Job: a horizontal member in a swinging gate leaf that cows push against. Each leaf has two, at heights of 541 and 1440 mm.

Requirements, measured from the hinge axis:
- Hinge tube, 42.4 mm in diameter, at 0.
- Outer upright of the leaf's frame, 33.7 mm in diameter, at 348 mm. Neither tube has a hole facing this part.
- Vertical infill bars of 26.9 mm meet it at 68 and 214 mm.
- Under the lower cross bar stands a 2 mm kick plate, from 21 to 331 mm. Its top edge touches the middle of the bar's underside, and it is welded to the hinge tube and the frame only.
- A cow pushes the outer upright with 1500 N, 1020 mm above the floor and 22° off square to the leaf. The frame's own top and bottom rails, 33.7 × 2.6 tube at 1700 and 290 mm, help to carry this.
- Wet barn with ammonia, ten years.
- 400 pieces a year.

This is 26.9 × 2.3 tube in S235, the same diameter as the infill bars. It is sawn from 12 to 336 mm and notched 42.5 mm for the hinge tube and 34 mm for the upright, then welded in and hot-dip galvanised.

Neither neighbour has a hole facing it, so the bar needs its own vents: 10 mm holes in the underside, at 40 and 308 mm.

On the lower bar these vents are not free yet: the kick plate's top edge is drawn straight, crosses both and leaves a 4 mm slot on each side, which zinc can clog. Before the leaf is made, the plate's designer must cut away its two top corners, 10 mm deep: from the hinge tube to 50 mm, and from 298 mm to the upright. That clears each vent with 5 mm to spare along the bar, and no weld may close them. The vents stay in the underside, where water drains out and a push square to the leaf stresses the tube least; turned to the side, they would weaken it next to the hinge tube, where it bends most.

Strength depends on sharing. If the two cross bars worked alone, the upper one would take about 740 N square to the leaf, and 740 × 327 / 1009 mm³ gives 240 MPa, just over yield. If all four rails bend equally, it sees about 70 MPa. The truth lies between, so the leaf must be load-tested.

CAD program (build123d, mm):

```python
"""Leaf cross bar."""

import math
from collections import namedtuple
from build123d import *

Bore = namedtuple("Bore", "at along d depth kind", defaults=["drill"])  # kind: drill, ream or tap
Pipe = namedtuple("Pipe", "d wall")
O = Vector()
X = Vector(1, 0, 0)
Z = Vector(0, 0, 1)
ON_BASE = (Align.CENTER, Align.CENTER, Align.MIN)


def through(at, along, d, span, kind="drill"):
    """A hole of that length, centred on a point."""
    along = Vector(along).normalized()
    return Bore(Vector(at) - along * span / 2, along, d, span, kind)


def notch(at, along, pipe):
    """The saddle in a tube's end that sits on this pipe."""
    return through(at, along, math.ceil(2 * pipe.d) / 2, 100)


def vent(at, along, pipe):
    """A galvanising hole in one wall of the pipe whose axis passes through at"""
    return Bore(Vector(at) + Vector(along).normalized() * (pipe.d / 2 + 1), -Vector(along), VENT, 9)


BAR = Pipe(33.7, 2.6)
THIN = Pipe(26.9, 2.3)
VENT = 10
SADDLE = 12
LEAF_W = 348
HINGE_PIPE = Pipe(42.4, 4)  # a cow's shove of 3 kN, shared by the gate's two leaves, twists each hinge tube with 485 N m


def round_bar(d, start, end, mode=Mode.ADD):
    start, end = Vector(start), Vector(end)
    with Locations(Plane(start, z_dir=end - start)):
        Cylinder(d / 2, (end - start).length, align=ON_BASE, mode=mode)


def bore(holes):
    for hole in holes:
        round_bar(hole.d, hole.at, Vector(hole.at) + Vector(hole.along).normalized() * hole.depth, Mode.SUBTRACT)


def straight_tube(pipe, start, end, holes=(), axis=Z):
    with BuildPart() as tube:
        with BuildSketch(Plane(axis * start, z_dir=axis)):
            Circle(pipe.d / 2)
            Circle(pipe.d / 2 - pipe.wall, mode=Mode.SUBTRACT)
        extrude(amount=end - start)
        bore(holes)
    return tube.part


LEAF_CROSS_BAR = (THIN, SADDLE, LEAF_W - SADDLE, [notch(O, Z, HINGE_PIPE), notch((LEAF_W, 0, 0), Z, BAR), *(vent((x, 0, 0), -Z, THIN) for x in (40, LEAF_W - 40))], X)

result = straight_tube(*LEAF_CROSS_BAR)
```
